- Job: last stop for a robot's base axis. In a full-speed overrun it takes the energy once and is then replaced.
- It lies in a curved trough between radii of 200 and 246 mm about the axis, 42 mm deep under a cover.
- One end stands against the trough's end wall, the other carries a 15 mm buffer pad, whose plug, 23.8 mm across and 6 mm long, is glued into the tube's bore. Wall to pad is 117 mm; part and pad together lie on a chord whose ends are at 228 mm radius.
- It must bear the drive's full push, 4,900 N m about the axis, unharmed.
- It must absorb about 4.6 kJ and pass on no more than about 80 kN.
- Surroundings: grease, 5 to 45 °C.
- 800 a year.

The part has to be strong up to one force and then give way steadily, and a round tube that folds along its length does that. The chord passes the axis at 218 mm, so the drive pushes with 4,900 / 0.218 = 22.5 kN. Drawn 6063-T6 tube of 32 × 4 mm has 352 mm² of section, so that push is only 64 MPa. I expect folding at about 68 kN, or 193 MPa. Some 71 mm of the 117 mm can fold, which takes 68 × 0.071 = 4.8 kJ. That is a narrow margin over 4.6 kJ, so samples must be crushed before release. The 68 kN is a mean, and the first fold takes more: 6063-T6 typically yields at about 215 MPa, which makes 76 kN, and its strength of about 240 MPa would make 84 kN. The samples must therefore also show that the peak stays within about 80 kN.

On its chord the 32 mm tube keeps just over 2 mm from both trough walls, which stop it from buckling sideways but may rub on its folds. The ends are sawn square so that folding starts evenly. If the samples keep within about 80 kN, it needs no holes or other features. If their first peak is higher, try a 2 mm chamfer round the outside of the pad's end, so that the first fold starts at less force, and crush new samples for both peak and energy. That end would keep 163 mm², on which the drive's push makes 138 MPa, still well below yield. A spent tube is cheap to replace.

The part in OpenSCAD (millimetres):

```openscad
// Crush tube.

$fn = 96;

CRUSH_TUBE = 32;
CRUSH_WALL = 4;
CRUSH_LENGTH = 117;

eps = 0.1;

bore = CRUSH_TUBE - 2 * CRUSH_WALL;
outer = CRUSH_TUBE;

difference() {
    cylinder(d = outer, h = CRUSH_LENGTH);
    translate([0, 0, -eps])
        cylinder(d = bore, h = CRUSH_LENGTH + 2 * eps);
}
```
